On top of a round mower deck, a generator slides in slots to tension its drive belt. It needs a fixed point behind it for the adjusting screw.

Distances run backward from the engine's shaft. The generator's rear face moves between 242 and 279 mm. In that face, on the centreline and 10 mm above the deck, is an M8 thread 40 mm deep. The deck is 3 mm steel and ends at a radius of 288 mm; only a screw's head may stand out past its rim.

The belt pulls the generator toward the engine with up to 400 N, and the screw must draw it back against that. Engine vibration is constant. One per machine, 600 a year.

Between the generator's last position and the deck's rim there are 9 mm. A 6 mm plate on edge, from 281 to 287 mm, fits with 2 mm to the generator. At 40 mm wide, its rear corners lie at a radius of 287.7 mm, still inside the rim.

The screw passes through a 9 mm hole 10 mm above the deck, with its head behind the plate. Turning it draws the generator back, and the belt's pull then holds the head against the plate.

The 400 N acts 10 mm above the deck: 4 N m on the plate's section of 40 × 6² / 6 = 240 mm³, or 17 MPa. That is low for S235, the steel that joins simply to the deck.

The weld has no such section, and a square edge would leave it too little room. In front, a fillet must stay under 2 mm to clear the generator; alone, its 1.4 mm throat would see 4000 / (40 × 1.4² / 6) = 306 MPa, beyond S235's yield. Behind, where the pull opens the joint, the deck leaves only 0.3 to 1 mm. So the plate's lower rear edge has a 3 mm bevel at 45° along all 40 mm, which is welded flush. The plate then bears on its front edge, 4.5 mm from the weld's middle: 4000 / 4.5 = 890 N on 40 × 3 = 120 mm², or 7 MPa, which is low enough for a vibrating weld.

The blank is laser cut, bevelled and tumbled. It stands 23 mm high, with its top corners rounded to 8 mm.

The part in CadQuery (millimetres):

```python
"""Belt lug. The screw through it draws the generator back, and keeps the belt from pulling it in.

Origin on the deck's top, in the middle of the plate's front face, 281 behind the engine's shaft; x runs forward, z up.
"""

import cadquery as cq

CLEAR = {3: 3.4, 4: 4.5, 5: 5.5, 6: 6.6, 8: 9, 10: 11, 12: 13.5, 16: 16.5, 20: 21}  # holes for screws
FLAT = 6
BELT_SCREW_Z = 10
WELD_BEVEL = 3  # room for a flush weld behind, where the deck ends

lug = (
    cq.Workplane("YZ")
    .moveTo(0, (BELT_SCREW_Z + 13) / 2)
    .rect(40, BELT_SCREW_Z + 13)
    .extrude(-FLAT)
    .edges("|X and >Z")
    .fillet(8)
    .faces(">X")
    .workplane(origin=(0, 0, BELT_SCREW_Z))
    .hole(CLEAR[8])
    .edges("<X and <Z")
    .chamfer(WELD_BEVEL)  # lower rear edge
)

result = lug
```
